- Closes the service opening at the end of a robot's forearm and gives the cable harness room to turn into the wrist joint's bore.
- Datum: the joint's axis on the flat joint face, x pointing away from the elbow.
- The face is bounded by circles of about R72 at x = 0 and R55 at x = −128 and their tangents. The opening has R54 and R38 about the same centres.
- Ten M4 threads, 9 deep, at (53, ±31), (−4, ±62), (−68, ±54), (−124, ±46) and (−166, ±27).
- A flat gasket lies between, 0.85 mm thick when squeezed.
- The harness comes from the narrow end, and its outside rises 47 mm above the face.
- The wrist joint's motor stands out of the opening, centred on the axis. Its Ø76 cap rises 20.5 mm above the face, and the screws of a cable clip on it 25 mm, all within 45 mm of the axis.
- Pressure inside can reach 0.25 bar if an air line splits.
- Dust, wet wiping and knocks from cartons. It matches a painted cast arm.
- 300 a year.

The harness decides the shape: it needs 47 mm of height, where the motor needs only 25. I make a pear-shaped dome, 54 mm high outside and 50 inside, which leaves about 3 mm over the bundle and more than 12 mm round the motor's cap.

Sand casting in A356 suits 300 a year and gives the doubly curved form without a press tool. The dome's walls are about 4 mm thick and lean inward all the way up, so that pattern and core draw.

The rim follows the forearm's face with R70 and R54. It is 7 mm high and drafted by 3°. Ten Ø9 spot faces leave 6 mm under the screw heads, because a raw cast surface would tilt them. The dome starts 12.5 mm inside the rim, so the heads sit beside it.

At 0.25 bar the opening's 18,700 mm² push with 468 N, or 47 N a screw. The joint face is milled for the gasket, and the outside is painted.

CAD program (build123d, mm):

```python
"""Forearm cover."""

import math
from dataclasses import dataclass
from functools import cache
from build123d import *

STOCK = 3
PEAR_R = 70
PEAR_NOSE_R = 54
PEAR_L = 128
PEAR_T = 6
PEAR_SCREWS = [(53, 31), (-4, 62), (-68, 54), (-124, 46), (-166, 27)]  # and their mirror images
PITCH = {2.5: 0.45, 3: 0.5, 4: 0.7, 5: 0.8, 6: 1, 8: 1.25, 10: 1.5, 12: 1.75, 16: 2, 20: 2.5}
CLEAR = {2.5: 2.9, 3: 3.4, 4: 4.5, 5: 5.5, 6: 6.6, 8: 9, 10: 11, 16: 18}


def spots(points, z=0.0):
    return [Pos(x, y, z) for x, y in points]


def outline(points):
    """A closed sketch through (x, y); a third number chamfers that corner, or rounds it if negative."""
    with BuildSketch() as sketch:
        Polygon(*[p[:2] for p in points], align=None)
        for x, y, size in (p for p in points if len(p) > 2 and p[2]):
            corner = sketch.vertices().sort_by_distance((x, y, 0))[0]
            if size > 0:
                chamfer(corner, size)
            else:
                fillet(corner, -size)
    return sketch.sketch


def turned(profile):
    """The body of revolution about z of a profile of (radius, z)."""
    half = Plane.XZ * outline(profile)
    with BuildPart() as body:
        revolve(half, Axis.Z)
    return body.part


@dataclass
class Holes:
    """Like holes. Each place lies on the face, with z pointing out of it."""
    places: list
    d: float
    depth: float
    kind: str = "drill"  # or tap, ream
    pitch: float = 0
    counterbore: tuple = (0, 0)  # diameter, depth

    lead = property(lambda h: h.pitch or PITCH[h.d])
    drill_d = property(lambda h: round(20 * {"drill": h.d, "ream": h.d - 0.2}.get(h.kind, 0) or 20 * (h.d - h.lead)) / 20)
    drill_depth = property(lambda h: h.depth + (2 * h.lead if h.kind == "tap" else 1 if h.kind == "ream" else 0))

    def cutter(self):
        r, (bore, deep) = self.d / 2, self.counterbore
        mouth = [(bore / 2, 1), (bore / 2, -deep), (r, -deep)] if bore else [(r, 1)]
        pilot = [] if self.kind == "drill" else [(self.drill_d / 2, -self.depth), (self.drill_d / 2, -self.drill_depth)]
        return turned([(0, 1), *mouth, (r, -self.depth), *pilot, (0, -self.drill_depth)])

    def threads(self):
        ends = [(p.position, (p * Pos(0, 0, -self.depth)).position) for p in self.places if self.kind == "tap"]
        return [{"male": False, "d": self.d, "pitch": self.lead, "from": a, "to": b} for a, b in ends]


def clearance(places, m, wall, **head):
    return Holes(places, CLEAR[m], wall + 1, **head)


def drill(patterns):
    """Cuts hole patterns from the part that is being built."""
    for holes in patterns:
        cutter = holes.cutter()
        with Locations(*holes.places):
            add(cutter, mode=Mode.SUBTRACT)


def pear(big, small, length=PEAR_L):
    """Two circles and their tangents; the small one lies toward -x."""
    s = (big - small) / length
    c = math.sqrt(1 - s * s)
    a, b = Vector(-big * s, big * c), Vector(-length - small * s, small * c)
    with BuildSketch() as sketch:
        with BuildLine():
            ThreePointArc((a.X, -a.Y), (big, 0), a)
            Line(a, b)
            ThreePointArc(b, (-length - small, 0), (b.X, -b.Y))
            Line((b.X, -b.Y), (a.X, -a.Y))
        make_face()
    return sketch.sketch.face()


PEAR_HOLES = [(x, side * y) for x, y in PEAR_SCREWS for side in (-1, 1)]
PEAR_DOME = [(PEAR_T - 1, 12.5, 12.5, PEAR_L), (26, 16, 18, 112), (45, 22, 25, 88), (54, 31, 32, 66)]  # height, inset at each end, length
PEAR_COVER_HOLES = [clearance(spots(PEAR_HOLES, PEAR_T), 4, PEAR_T + STOCK)]
PEAR_SPOT_FACES = Holes(spots(PEAR_HOLES, PEAR_T + 1), 9, 1)


@cache
def pear_cover_casting():
    """The dome gives the harness room to turn out of the wrist's bore."""
    def dome(wall, lowest):
        rows = [(lowest, *PEAR_DOME[0][1:]), *((z - wall * (k + 1) / 3, *rest) for k, (z, *rest) in enumerate(PEAR_DOME[1:]))]
        return Solid.make_loft([(Pos(0, 0, z) * pear(PEAR_R - a - wall, PEAR_NOSE_R - b - wall, length)).outer_wire() for z, a, b, length in rows])

    with BuildPart() as outside:
        extrude(Pos(0, 0, -2) * pear(PEAR_R, PEAR_NOSE_R), PEAR_T + 3, dir=(0, 0, 1), taper=3)
        fillet(outside.faces().sort_by(Axis.Z)[-1].edges(), 2.5)
        add(dome(0, PEAR_T - 1))
    return outside.part, dome(4, -3)


outside, room = pear_cover_casting()
with BuildPart() as cover:
    add(outside)
    add(room, mode=Mode.SUBTRACT)
    split(bisect_by=Plane.XY)
    drill([PEAR_SPOT_FACES, *PEAR_COVER_HOLES])

result = cover.part
```
